- The job: lead water through a pool robot's propeller to the outlet in its shell, keep the shell centred on the pump, and give two lid catches an edge to hold under.
- Datum: the pump's axis, z up from the pool floor, mm.
- Propeller: 67 across, blades from z 231 to 244, 2,800 rpm.
- Shell: flat underside at z 250, with a round spigot 69.3 across hanging 3 below it.
- Motor cover: two pins at x ±47, 6.2 across at z 191.5, 5.6 at z 203, tips at z 206.
- Two 2.9 screws come down at (27.5, 27.5) and (−27.5, −27.5), tips at z 240.
- Catches: from front and rear, 14 wide, tops at z 223, noses 53.8 from the axis; they draw back 4.2. Each holds about 10 N.
- Filter cassettes start 60 from the axis, front and rear.
- Pool water, 13 to 35 °C. 20,000 a year.

The propeller's gap decides how this piece is held. A 70 mm bore leaves 1.5 mm round the blades, so the duct must follow the pump and not the shell. Two legs with 6.25 mm holes slide about 12 mm onto the cover's pins, with roughly 0.2 mm of play at their feet. The shell's spigot then enters the same bore, which centres the shell.

Below the blades the bore flares into a bell mouth, 106 mm across at its lip, to lead the water in smoothly. The lip is 114 mm across outside, with its flat underside at z 223.6. A catch therefore reaches 2.8 mm under it at the corners of its nose, as the lip is round, with 0.6 mm to spare above, and clears it by 1 mm when drawn back. The lip also stays 3 mm short of the cassettes.

Two bosses beside the bore take the screws, with 10 mm of thread.

ABS, injection moulded with 2.5 mm walls. The mould parts at the lip, and one core forms mouth and legs.

CAD program (FreeCAD, mm):

```python
"""Outlet duct."""

import math
import FreeCAD as App
import Part
from FreeCAD import Vector

DRAFT = 1
WALL = 3  # shell and chassis
THIN = 2.5  # the duct's walls
SMALL = 2.9  # thread-forming screws
PILOT = {SMALL: 2.3}
DISH_Z = 253
OUTLET_R = 35
GRILLE_SCREWS = [(27.5, 27.5), (-27.5, -27.5)]
DUCT_PIN_X = 47
DUCT_PIN_D = 6.2
DUCT_FOOT_Z = 194
PROPELLER_Z = (229, 243)
CATCH_Z = 216
CATCH_HIGH = 7
KEEPER_R = 57
KEEPER_Z = CATCH_Z + CATCH_HIGH + 0.6


def tan(angle):
    return math.tan(math.radians(angle))


def peg(at, way, d, length, draft):
    """A round pin that starts with diameter d and narrows along its way."""
    return Part.makeCone(d / 2, d / 2 - length * tan(draft), length, Vector(*at), way)


def turned(points):
    """A solid of revolution about z, from (radius, height) corners."""
    corners = [Vector(0, r, h) for r, h in points]
    profile = Part.Face(Part.makePolygon(corners + corners[:1]))
    return profile.revolve(Vector(0, 0, 0), Vector(0, 0, 1), 360)


UP = Vector(0, 0, 1)
DOWN = Vector(0, 0, -1)
DUCT_THROAT_Z, DUCT_LEGS = PROPELLER_Z[0] + 2, [(s * DUCT_PIN_X, 0, DUCT_FOOT_Z) for s in (1, -1)]


def duct_mouth():
    """The water's way through the duct, and the room under it."""
    top, lip, r = DISH_Z - WALL, KEEPER_Z, OUTLET_R
    return turned([(0, top), (r, top), (r + 0.2, DUCT_THROAT_Z), (r + 2, DUCT_THROAT_Z - 2.5), (KEEPER_R - 4, lip), (KEEPER_R - 3, DUCT_FOOT_Z), (0, DUCT_FOOT_Z)])


def duct_leg_holes():
    return [peg(at, UP, DUCT_PIN_D + 0.05, 38, 0.5) for at in DUCT_LEGS]


top, lip, r = DISH_Z - WALL, KEEPER_Z, OUTLET_R + THIN
duct = turned([(0, top), (r, top), (r + 0.2, DUCT_THROAT_Z + 1.5), (r + 1.2, DUCT_THROAT_Z), (KEEPER_R - 4, lip + 2.6), (KEEPER_R, lip + 0.8), (KEEPER_R, lip), (0, lip)])
duct = duct.fuse([peg((*at, top), DOWN, 2 * SMALL, top - DUCT_THROAT_Z + 3, -DRAFT) for at in GRILLE_SCREWS]).removeSplitter()
duct = duct.cut(duct_mouth())
duct = duct.fuse([peg(at, UP, DUCT_PIN_D + 3.8, DUCT_THROAT_Z - DUCT_FOOT_Z, -0.6).common(duct_mouth()) for at in DUCT_LEGS]).removeSplitter()  # they slide onto the pins of the motor box's cover
duct = duct.cut([peg((*at, top), DOWN, PILOT[SMALL] + 0.1, 16, 0.5) for at in GRILLE_SCREWS] + duct_leg_holes())

result = duct.removeSplitter()
Part.show(result)
```
